The nose of a robotic mower rides on two swivelling casters. Design the fork between swivel stem and wheel. Heights are from the ground, the rest from the swivel axis.

- **Stem:** steel, 10 mm, with a 16 mm collar whose underside is at 98. Below it a knurled foot reaches down to 85, and the fork must never come off it.
- **Wheel:** 80 mm in diameter and 34 wide, or 37.6 over the spacers at its axle. Its centre is 25 behind the axis at height 40.
- **Axle:** a headed pin, 5.94 mm, with 45.4 between head and clip.
- **Room:** fork and wheel turn all the way round, within 68 of the axis.

If the nose drops, one wheel takes 130 N upward. Stones and edging knock it sideways. Wet grass packs round it, and it gets hosed. 20,000 a year.

The fork must grip a knurled steel foot for good, so it is moulded round it. PA6-GF30 is tough enough for knocks and does not rust.

The wheel's 130 N acts 25 mm behind the stem: 3.3 N m on a 13 mm long grip. The peak pressure is 6 × 3,250 / (10 × 13²), about 12 MPa, which the nylon carries. A 17.5 mm boss surrounds the foot, and gussets spread the load from it into the crown.

The crown's underside is at 85, 5 mm above the tyre, so that some grass can pass. The legs taper with the draft, from about 4.5 mm at the crown to 3.5 mm at the axle, because the bending is greatest at the top. Between them are 38.0 mm at axle height, 0.4 mm more than wheel and spacers. Over the legs it is 45.1 mm there, which the pin's 45.4 mm just spans. The 6.1 mm axle holes have conical mouths, so the pin finds its way in.

Sideways knocks bend the legs most where they meet the crown, and glass-filled nylon cracks from sharp corners. The inside corners there therefore have a radius of 2 mm, which stays 3 mm above the tyre. Boss and gussets have 1 mm where they stand on the crown, and the gussets end at least 2 mm high to leave room for it.

The model, in FreeCAD:

```python
"""Caster fork."""

import math
import FreeCAD as App
import Part
from FreeCAD import Vector

DRAFT = 1
FINE_DRAFT = 0.6  # ribs, bosses and deep bores
CORNER = 2  # inside radius between legs and crown
RIB_ROOT = 1  # inside radius at the roots of boss and gussets
TRAIL = 25
CASTER_R = 40
FORK_IN = 19
FORK_LEG = 4
FORK_CROWN = 85
FORK_TOP = 98
STEM_D = 10
AXLE_D = 6
SIDES = (1, -1)


def outline(points):
    """A flat polygon; a fourth number rounds that corner."""
    corners = [Vector(*p[:3]) for p in points]
    ends = []
    for i, p in enumerate(corners):
        if len(points[i]) == 3:
            ends.append((p, p, p))
            continue
        r = points[i][3]
        back = (corners[i - 1] - p).normalize()
        ahead = (corners[(i + 1) % len(corners)] - p).normalize()
        half = back.getAngle(ahead) / 2
        start, end = p + back * (r / math.tan(half)), p + ahead * (r / math.tan(half))
        middle = p + (back + ahead).normalize() * (r / math.sin(half) - r)
        ends.append((start, middle, end))
    edges = []
    for i, (start, middle, end) in enumerate(ends):
        edges.append(Part.LineSegment(ends[i - 1][2], start).toShape())
        if len(points[i]) == 4:
            edges.append(Part.Arc(start, middle, end).toShape())
    return Part.Face(Part.Wire(edges))


def pad(x0, x1, y0, y1, z0, z1, draft=DRAFT):
    """The rectangle at z0, extruded to z1 and drawn in by the draft."""
    wires = []
    for z in (z0, z1):
        d = abs(z - z0) * math.tan(math.radians(draft))
        a, b, c, e = x0 + d, x1 - d, y0 + d, y1 - d
        wires.append(Part.makePolygon([Vector(a, c, z), Vector(b, c, z), Vector(b, e, z), Vector(a, e, z), Vector(a, c, z)]))
    return Part.makeLoft(wires, True, True)


out = FORK_IN + FORK_LEG
top = FORK_CROWN + FORK_LEG

leg = [(-out, -14, FORK_CROWN), (-out, -12, FORK_CROWN - 10, 20), (-out, TRAIL - 6, CASTER_R - 8, 6), (-out, TRAIL + 8, CASTER_R - 8, 7), (-out, TRAIL + 12, FORK_CROWN)]
fork = outline(leg).extrude(Vector(2 * out, 0, 0))
fork = fork.common(pad(-out, out, -30, 60, FORK_CROWN, 20, FINE_DRAFT))
fork = fork.fuse(pad(-out, out, -14, TRAIL + 12, FORK_CROWN, top)).removeSplitter()

# the wheel's room, narrower toward the crown by the draft, and rounded where the legs meet it
low = FORK_IN + 0.2
high = low - (FORK_CROWN - 20) * math.tan(math.radians(FINE_DRAFT))
room = outline([(-low, 60, 20), (low, 60, 20), (high, 60, FORK_CROWN, CORNER), (-high, 60, FORK_CROWN, CORNER)])
fork = fork.cut(room.extrude(Vector(0, -90, 0)))

boss_root = 17.5 / 2 + (FORK_TOP - top) * math.tan(math.radians(FINE_DRAFT))
boss = Part.makeCone(boss_root, 17.5 / 2, FORK_TOP - top, Vector(0, 0, top))

# gussets
gussets = pad(-1.5, 1.5, 0, TRAIL + 8, top, FORK_TOP).fuse(pad(-out + 2, out - 2, -1.5, 1.5, top, FORK_TOP))
limit = Part.makeCylinder(TRAIL + 9, FORK_LEG + 2, Vector(0, 0, FORK_CROWN))
limit = limit.fuse(Part.makeCone(TRAIL + 9, 8, FORK_TOP - 1 - (top + 2), Vector(0, 0, top + 2)))
limit = limit.rotated(Vector(0, 0, 0), Vector(0, 0, 1), -90)  # seam clear of the gussets
gussets = gussets.common(limit)  # their ends stay higher than the radius at their roots
fork = fork.fuse([boss, gussets]).removeSplitter()

# the inside corners where boss and gussets stand on the crown
roots = [
    e for e in fork.Edges
    if all(abs(v.Z - top) < 1e-4 for v in e.Vertexes)
    and abs(e.CenterOfMass.x) < out - 1
    and -13 < e.CenterOfMass.y < TRAIL + 11
]
fork = fork.makeFillet(RIB_ROOT, roots)

# it is moulded onto the stem's knurl
stem_r = STEM_D / 2 - 0.02
fork = fork.cut(Part.makeCone(4.4, stem_r, 1, Vector(0, 0, FORK_CROWN)))
fork = fork.cut(Part.makeCylinder(stem_r, FORK_TOP - FORK_CROWN, Vector(0, 0, FORK_CROWN + 1)))

fork = fork.cut(Part.makeCylinder((AXLE_D + 0.1) / 2, 2 * out, Vector(-out, TRAIL, CASTER_R), Vector(1, 0, 0)))
for side in SIDES:  # lead-in for the axle
    lead_r = AXLE_D / 2 + 1.2 * math.tan(math.radians(35))
    fork = fork.cut(Part.makeCone(lead_r, AXLE_D / 2, 1.2, Vector(side * out, TRAIL, CASTER_R), Vector(-side, 0, 0)))

result = fork.removeSplitter()
Part.show(result)
```
